In a 1200 A air circuit breaker the current leaves last through pairs of arcing contacts. Design the fixed face of one pair.

It sits on the flat front of a copper horn 16 wide. Measured from the centre of contact, the rim of a countersunk screw lies 18 below and the horn bends away 22 above. The horn's front can be set back to suit whatever thickness you choose.

The moving face is 6 wide and 14 high, crowned to a radius of 25, and runs 2 to one side of the horn's centre line. It rolls a little as it closes. At a 42 kA fault it presses with about 1200 N, and every opening draws an arc here. We need 3,600 a year.

The face has to survive arcs and a hard, rolling touch, so I choose tungsten-copper. It is pressed and sintered to shape, which suits 3,600 small identical pieces and avoids machining a hard material.

I make it a plain block, 16 x 16 and 3 thick. Sixteen is the full width of the horn. The moving face reaches 5 from the centre line on its offset side, so 3 of tip remain beyond it. In height the crown touches within 1 of the middle, so 7 or more is left each way for its roll. The lower edge stays 10 clear of the screw's countersink and the upper edge 14 below the bend.

The moving face has the crown, so this one stays flat. A square block also can't be brazed on the wrong way up, and its whole back, 256 mm², takes the braze.

The model, in OpenSCAD:

```openscad
// Fixed arcing tip.

$fn = 96;

TIP_T = 3;
HORN_WIDE = 16;

wide = HORN_WIDE;
high = 16;

translate([0, -high / 2, -wide / 2])
    cube([TIP_T, high, wide]);
```
